A wheel runs on two 608 ball bearings (8 x 22 x 7 mm) on a fixed 8 mm axle. The axle nut clamps both inner rings, and something between them has to carry that clamping force, or the balls would be loaded sideways. That is your part.

The bearings' facing sides are 13.5 mm apart, set by shoulders in the hub. The inner ring's face ends at about 12.5 mm diameter, and beyond it lie the shield and the turning outer ring. The hub's bore round the spacer is 18 mm and turns with the wheel. Clamping force is up to 4 kN. The wheel works outdoors on a small aircraft. We need 100 a year, two for each aircraft.

The length is the size that matters: 13.5 mm, with square ends. If it were shorter, the nut would squeeze the balls against the hub's shoulders.

The outside is 12 mm, which stays on the inner ring's face and clears the shield. The turning hub passes 3 mm away. The bore is 8.2 mm, so the sleeve slides over the 8 mm axle and the bearings alone do the centring.

At the chamfered ends that leaves 49 mm² of metal. The clamping stress there is 4,000/49 = 82 MPa, well within aluminium 6061-T6, so steel would only add mass. The part is turned from bar in one setting and parted off. A 0.3 mm chamfer on each outer edge keeps burrs away from the ring faces, and tumbling removes the rest.

The part in CadQuery (millimetres):

```python
"""Main bearing spacer."""

import cadquery as cq

STANDOFF_L = 10
MAIN = dict(tyre=130, width=36, flange=73, barrel=60, half=15, rim=3, dish=(54, 2.5, 0), bearing=(8, 22, 7), bore=18, pilot=26, holes=(8, 19.5, 9), screws=(4, 25.5, 8))
NOSE = dict(tyre=94, width=28, flange=54, barrel=42, half=12, rim=2, dish=(38, 1.5, 1.5), bearing=(5, 16, 5), bore=13, pilot=18, holes=(6, 14, 5), screws=(3, 14, 6.5))
FORK_GAP = 34


def bearing_face(wheel, outer):
    """From the hub's split to the outside of a bearing."""
    return wheel["half"] - wheel["dish"][1 if outer else 2]


def spacer_profile(bore, d, length):
    return [(bore / 2, 0), (d / 2 - 0.3, 0), (d / 2, 0.3), (d / 2, length - 0.3), (d / 2 - 0.3, length), (bore / 2, length)]


def bearing_gap(wheel):
    return bearing_face(wheel, True) + bearing_face(wheel, False) - 2 * wheel["bearing"][2]


SPACERS = {"main": (8.2, 12, bearing_gap(MAIN)), "nose": (5.2, 8, bearing_gap(NOSE)),
           "fork": (5.2, 8, FORK_GAP / 2 - bearing_face(NOSE, True)), "engine": (5.3, 12, STANDOFF_L)}  # bore, diameter, length
profile = spacer_profile(*SPACERS["main"])

result = cq.Workplane("XZ").polyline(profile).close().revolve(360, (0, 0, 0), (0, 1, 0))
```
